A 6.3 mm power cable joins the flat top of a motor and must leave it forward. Origin on that top; x rearward, y across, z up.
- M1.6 screws at x = ±7.3, y = -10.9 and 16.5.
- Cable slot in the housing: 6.2 (x) x 12.6 mm at (4.8, 1.5).
- Gasket round an opening of 13.6 x 15.8 mm centred on (0.7, 0), 1.2 mm wide and 1.4 mm high when free. It is one piece with a grommet, 0.8 mm thick, that lines the slot; at the rear its bead overlaps the slot by 0.4 mm.
- Earth lug at (-2.7, -4.5), with a barrel 3.5 mm high; its core loops above the phase cores.
- Gland nut: M10 x 0.75, 13 mm across; it must turn freely above the top.
- Another nut, 13 mm across, lies along x from 4 to 14.5 with its axis at y = 15.7, z = 11.8, and must turn too.
- Height limit 22 mm. IP65, up to 95 °C. 20,000 a year.

The outlet is a hollow hood on a flat foot, moulded in PA6-GF30 with its neck threaded afterwards. The hood's walls are 1.4 mm and the foot is 3 mm thick; the nose behind the neck is 4.4 mm thick, and the neck keeps 1.1 mm under its thread.

The neck's axis lies at z = 9.1, so the nut turns 2.6 mm above the housing, ahead of the foot. The bore is 6.9 mm at its mouth, which leaves the cable 0.3 mm a side; its draft narrows this to 0.2 mm at the inner end.

The hood is 14.6 mm high, which gives the earth core room to loop over the phases. It is 17.6 mm wide, and with its draft the far side stays about 0.5 mm from the other nut. The foot runs on under that nut to the far screws.

The recess is 1.1 mm deep, so it squeezes the gasket by a fifth once the foot meets metal. The hood's rear wall is cut back inside at its lower edge, where the phase cores turn down into the slot.

The model, in CadQuery:

```python
"""Power outlet."""

from math import radians, tan
import cadquery as cq

EDGE_BREAK = 0.2
DRAFT, FINE_DRAFT = 1, 0.6
FOOT_T, FOOT_R = 3, 1.9
OUTLET_WALL = 1.4
NOSE_TRIM = 0.2  # takes the draft off the face that carries the neck
OUTLET_HOLE_D = 1.9
GASKET_W = 1.2
GASKET_RECESS = 1.1
GASKET_ROOM = 0.2
GASKET_R = 0.9
POWER_SCREW_X, POWER_SCREW_NEAR = 7.3, -10.9
POWER_SCREW_FAR = 16.5  # stands where the housing's wall takes a blind thread
POWER_SCREWS = [(s * POWER_SCREW_X, y) for y in (POWER_SCREW_NEAR, POWER_SCREW_FAR) for s in (-1, 1)]
POWER_FOOT_L = 19.4
POWER_H, POWER_AXIS_H = 14.6, 9.1
POWER_NOSE_X, POWER_NOSE_W = -10.6, 12.4
POWER_HOOD_X, POWER_HOOD_W = (-6.8, 5.7), 17.6  # its far side leaves 0.5 to the other nut
POWER_STEP_X, POWER_STEP_H, POWER_STEP_FALL = 2.2, 6.3, 10
POWER_STEP_CORE = (4, 1.4)
POWER_GASKET, POWER_GASKET_X = (13.6, 15.8), 0.7
CORE_RELIEF = 1.1  # the hood's rear wall is cut back over the phase cores
GLAND_THREAD = 10
GLAND_RELIEF_D = 9
GLAND_RELIEF_L = 1.5
POWER_NECK_L = 6.3
NECK_BORE = 6.9


def slope(angle):
    return tan(radians(angle))


def half_section(points):
    """A half section of (radius, z) corners, to be revolved about z."""
    return cq.Workplane("XZ").polyline(points).close()


def both_sides(points):
    """A plan outline from the corners of its +y half, front to rear."""
    return [(x, -y) for x, y in points] + points[::-1]


def rounded_outline(opening, margin=0):
    return (
        cq.Sketch()
        .rect(opening[0] + 2 * margin, opening[1] + 2 * margin)
        .vertices()
        .fillet(GASKET_R + max(margin, 0))
        .reset()
    )


def neck_place(nose_x, axis_h):
    """On an outlet's nose, with z pointing forward along the cable and x across."""
    return cq.Plane(origin=(nose_x + NOSE_TRIM, 0, axis_h), xDir=(0, -1, 0), normal=(-1, 0, 0))


def neck(length):
    """The gland's neck: M10 x 0.75 with a relief."""
    r, relief = GLAND_THREAD / 2, GLAND_RELIEF_D / 2
    points = [
        (0, -1),
        (relief, -1),
        (relief, GLAND_RELIEF_L),
        (r, GLAND_RELIEF_L),
        (r, length - r + relief),
        (relief, length),
        (0, length),
    ]
    return half_section(points).revolve(360, (0, 0), (0, 1))


def neck_bore(length, depth):
    """The cable's way through neck and nose."""
    points = [
        (0, -depth),
        (NECK_BORE / 2 - (length + depth) * slope(FINE_DRAFT), -depth),
        (NECK_BORE / 2, length),
        (0, length),
    ]
    return half_section(points).revolve(360, (0, 0), (0, 1))


POWER_NECK = neck_place(POWER_NOSE_X, POWER_AXIS_H)
POWER_BORE_L = 6

nose, side, (front, rear) = POWER_NOSE_W / 2, POWER_HOOD_W / 2, POWER_HOOD_X
edge = FOOT_R - POWER_SCREW_NEAR
splay = POWER_NOSE_X + (edge - nose) * (front - POWER_NOSE_X) / (side - nose)

outlet = (
    cq.Workplane("XY")
    .polyline(both_sides([(POWER_NOSE_X, nose), (front, side), (rear, side)]))
    .close()
    .extrude(POWER_H, taper=FINE_DRAFT)
)
for way in (-1, 1):  # the gussets beside the nose slope back to the hood
    gusset = (
        cq.Workplane("XZ")
        .workplane(offset=way * nose)
        .polyline([(POWER_NOSE_X, POWER_STEP_H), (front, POWER_H), (POWER_NOSE_X, POWER_H)])
        .close()
        .extrude(way * side)
    )
    outlet = outlet.cut(gusset)
outlet = outlet.edges(">Z").filter(lambda e: e.Center().x > front + 1).fillet(EDGE_BREAK)

# the step between the near screws; its top falls away from the hood
above_step = (
    cq.Workplane("XY")
    .box(60, 60, 20, centered=(True, True, False))
    .rotate((0, 0, 0), (1, 0, 0), POWER_STEP_FALL)
    .translate((0, -side, POWER_STEP_H))
)
step = (
    cq.Workplane("XY")
    .workplane(offset=FOOT_T)
    .polyline([(splay, -edge), (POWER_STEP_X, -edge), (rear - 0.1, 0.3 - side), (front + 0.1, 0.3 - side)])
    .close()
    .extrude(POWER_STEP_H, taper=DRAFT)
    .cut(above_step)
)
outlet = outlet.union(step)

foot = (
    cq.Workplane("XY", origin=(0, (POWER_SCREW_NEAR + POWER_SCREW_FAR) / 2, 0))
    .rect(POWER_FOOT_L, POWER_SCREW_FAR - POWER_SCREW_NEAR + 2 * FOOT_R)
    .extrude(FOOT_T)
    .edges("|Z")
    .fillet(FOOT_R)
)
outlet = outlet.union(foot)

outlet = outlet.cut(cq.Workplane(POWER_NECK).rect(60, 60).extrude(5))
outlet = outlet.union(neck(POWER_NECK_L).val().moved(cq.Location(POWER_NECK)))

room = rounded_outline((rear - front, POWER_HOOD_W), -OUTLET_WALL)
nose_room = rounded_outline((POWER_GASKET[0] / 2, POWER_NOSE_W - 2 * OUTLET_WALL))
for x, outline in (
    ((front + rear) / 2, room),
    (POWER_GASKET_X - POWER_GASKET[0] / 4 + 0.1, nose_room),
):
    outlet = outlet.cut(
        cq.Workplane("XY", origin=(x, 0, 0))
        .placeSketch(outline)
        .extrude(POWER_H - OUTLET_WALL, taper=FINE_DRAFT)
    )

outlet = outlet.cut(
    cq.Workplane("XY", origin=(0, POWER_SCREW_NEAR, 0))
    .slot2D(*POWER_STEP_CORE)
    .extrude(FOOT_T + OUTLET_WALL, taper=DRAFT)
)

for margin, depth in ((GASKET_W + GASKET_ROOM, GASKET_RECESS), (0, FOOT_T - GASKET_W)):
    outlet = outlet.cut(
        cq.Workplane("XY", origin=(POWER_GASKET_X, 0, 0))
        .placeSketch(rounded_outline(POWER_GASKET, margin))
        .extrude(depth)
    )

wall, roof = rear - OUTLET_WALL, FOOT_T - GASKET_W
outlet = outlet.cut(
    cq.Workplane("XZ")
    .polyline([(wall - CORE_RELIEF, roof), (wall + CORE_RELIEF, roof), (wall - CORE_RELIEF, roof + 2 * CORE_RELIEF)])
    .close()
    .extrude(side - OUTLET_WALL - EDGE_BREAK, both=True)
)

outlet = outlet.cut(neck_bore(POWER_NECK_L, POWER_BORE_L).val().moved(cq.Location(POWER_NECK)))
outlet = outlet.cut(
    cq.Workplane("XY").pushPoints(POWER_SCREWS).circle(OUTLET_HOLE_D / 2).extrude(FOOT_T)
)

result = outlet
```
